- Needed: 3,000 a year of the support that the lower side of a golf bag lies in, on an electric trolley.
- Bag: round, typically 230 mm across, strapped in by a 3 mm elastic cord that is tied at both ends of the support.
- Mounting: two 10 mm stainless posts, 8 mm either side of the middle, with ends hollowed for a 10 mm round; they are welded on from below, and the plane of the support's arms leans 48° forward from them.
- Padding: two bought foam sleeves for 10 mm rod, 17 mm outside and 90 mm long, pushed on from the ends.
- Load: 150 N, which may land on one side when the trolley tilts.
- Rain, wet grass and rubbing from the bag.

Posts and sleeves both call for a 10 mm round, so a single bent rod does the job. Stainless 304 needs no paint that a bag could rub off, and it welds to the posts.

The rod has a 36 mm straight in the middle for the posts. On each side follow a 38° bend of 70 mm radius and a 48 mm straight arm. With the sleeves on, a bag about 230 mm across touches the middle and both arms.

Each sleeve starts 7 mm from the tip, which leaves bare rod for the cord. Between the sleeves 31 mm stay bare for welding. The foam stands 3.5 mm proud there, so the bag does not touch metal.

If all 150 N press square on one arm at its tip, the lever to the post is 95 mm and the bending 14.3 N m, or 145 MPa. Equal bends on both sides let one bender setting do both.

Stretched over the bag, the cord leaves the tip at about 40° to the arm, so three quarters of its pull is toward the end; from a smooth rod it could slip off, whip back and free the bag. So each arm has a 4 mm cross hole to tie the cord through, 4 mm from the tip and square to the plane of the bends, with its mouths rounded by 0.5 mm to spare the cord. That leaves 2 mm of steel between hole and tip, and 1 mm between hole and sleeve. The tips are rounded by 1 mm, as hands and bag pass there.

The model, in CadQuery:

```python
"""Lower cradle: its middle is on the origin and runs along z, and the arms rise toward y."""

from math import cos, radians, sin
import cadquery as cq

CRADLE_D = 10
CRADLE_RUN = [48, (38, 70), 36, (38, 70), 48]
CORD_HOLE, CORD_HOLE_AT, CORD_HOLE_ROUND = 4, 4, 0.5  # the 3 mm cord is tied through it; from the tip to its middle
TIP_ROUND = 1

d = CRADLE_D
arm, (angle, radius), middle = CRADLE_RUN[:3]
a = radians(angle)


def bend_point(turn):
    """The (y, z) point of the upper bend after a turn in radians."""
    return radius * (1 - cos(turn)), middle / 2 + radius * sin(turn)


def arm_point(s):
    """The (y, z) point of the upper arm at distance s from the bend."""
    y, z = bend_point(a)
    return y + s * sin(a), z + s * cos(a)


def low(point):
    """The same point on the lower half."""
    return point[0], -point[1]


tip = arm_point(arm)
cord_hole = arm_point(arm - CORD_HOLE_AT)

centre_line = (
    cq.Workplane("YZ")
    .moveTo(*low(tip))
    .lineTo(*low(bend_point(a)))
    .threePointArc(low(bend_point(a / 2)), (0, -middle / 2))
    .lineTo(0, middle / 2)
    .threePointArc(bend_point(a / 2), bend_point(a))
    .lineTo(*tip)
)

# the section is turned so that the surface's seam runs clear of the cord holes
section = cq.Plane(origin=(0, tip[0], -tip[1]), xDir=(0, -cos(a), -sin(a)), normal=(0, -sin(a), cos(a)))
rod = cq.Workplane(section).circle(d / 2).sweep(centre_line, transition="transformed")

cord_holes = (
    cq.Workplane("YZ")
    .pushPoints([low(cord_hole), cord_hole])
    .circle(CORD_HOLE / 2)
    .extrude(d, both=True)
)
rod = rod.cut(cord_holes)
rod = rod.edges("%BSPLINE").fillet(CORD_HOLE_ROUND)  # the holes' mouths
rod = rod.faces("%PLANE").edges().fillet(TIP_ROUND)

result = rod
```
